Inside a hydraulic breaker the hammering cell floats on rubber in a steel housing. Near the chisel it must be guided sideways without metal touching metal. The guide is made as two equal halves; 120 halves are needed a year.

Datum: the breaker's axis.
- The housing's inside is 116 × 156 mm with 12 mm corner radii.
- The cell has a groove all round, 88 × 128 mm at its floor with 10 mm corners, and 20.6 mm high.
- Above the groove the cell measures 104 × 140 mm, below it 96 × 136 mm.
- The guide travels with the cell, which moves a few millimetres along the axis at every blow.
- Prying with the chisel presses up to 12 kN on the guide, across its 156 mm side.
- Stone dust and some grease; no regular lubrication.
- The guide is fitted before the cell goes into the housing, and must need no screws.

Dry sliding against painted steel calls for a plastic that wears instead of the housing, so the halves are milled from 20 mm acetal plate. A laser would melt and taper so thick a cut, and acetal gives off formaldehyde as it burns.

The outside measures 115.4 × 155.4 mm, 0.3 mm clear of the housing on each side. The opening is 88.6 × 128.6 mm, the same clearance round the groove's floor. The long walls are 13.4 mm thick, and 3.7 mm of them lies behind the groove's lower shoulder when all is centred. With the cell pressed to one side (0.6 mm) and the other half out against the housing (0.3 mm), 2.8 mm is left there, which still holds the half.

Splitting the frame through the middle of its short sides lets each half slip into the groove from the side. The cut leaves 0.6 mm between the halves. Once the cell is in the housing they can't leave, so no screws are needed.

Under 12 kN the inner face, about 108 × 20 mm between its corners, carries 5.6 MPa. That is light for acetal.

The model, in build123d:

```python
"""Wear frame. One half."""

import math
from build123d import *

SHOE = (140, 180)
SHOE_T = 12
BUFFER_ROOM = (SHOE[0] - 2 * SHOE_T, SHOE[1] - 2 * SHOE_T)
WEAR_T = 20
WEAR_PLAY = 0.6
CELL_GROOVE = (88, 128)


def grid(size, at=(0, 0)):
    """The four corners of a rectangle."""
    return [(at[0] + a * size[0] / 2, at[1] + b * size[1] / 2) for a in (-1, 1) for b in (-1, 1)]


def belt(circles, inset=0):
    """The face inside a belt that runs anticlockwise round circles; a negative radius is a hollow, none a corner."""
    circles = [(Vector(*c[:2]), c[2] - inset if len(c) > 2 else 0) for c in circles]
    runs, edges = [], []
    for (a, ra), (b, rb) in zip(circles, circles[1:] + circles[:1]):
        way = (b - a).normalized().rotate(Axis.Z, math.degrees(math.asin((ra - rb) / (b - a).length)))
        out = Vector(way.Y, -way.X)
        runs.append((a + out * ra, b + out * rb, way))
    for (start, end, way), (following, _, _) in zip(runs, runs[1:] + runs[:1]):
        edges.append(Edge.make_line(start, end))
        if (following - end).length > 1e-6:
            edges.append(Edge.make_tangent_arc(end, way, following))
    face = Face(Wire(edges))
    return face if face.normal_at().Z > 0 else -face


def outline(corners):
    """A polygon with rounded corners."""
    spots, circles = [Vector(*c[:2]) for c in corners], []
    for k, corner in enumerate(corners):
        before, after = (spots[k] - spots[k - 1]).normalized(), (spots[(k + 1) % len(spots)] - spots[k]).normalized()
        radius = math.copysign(corner[2], before.cross(after).Z) if len(corner) > 2 else 0
        centre = spots[k] + (before + after).rotate(Axis.Z, 90) * (radius / (1 + before.dot(after)))
        circles.append((centre.X, centre.Y, radius))
    return belt(circles)


def pad(size, radius, at=(0, 0)):
    """A rectangle with round corners."""
    a, b, c, d = grid(size, at)
    return outline([(*corner, radius) for corner in (a, c, d, b)])


def window(face, plane=Plane.XY, reach=100):
    extrude(plane * face, reach, both=True, mode=Mode.SUBTRACT)


with BuildPart() as part:
    extrude(pad([side - WEAR_PLAY for side in BUFFER_ROOM], SHOE_T), WEAR_T)
    window(pad([side + WEAR_PLAY for side in CELL_GROOVE], 10))
    split(bisect_by=Plane.YZ.offset(WEAR_PLAY / 2))

result = part.part
```
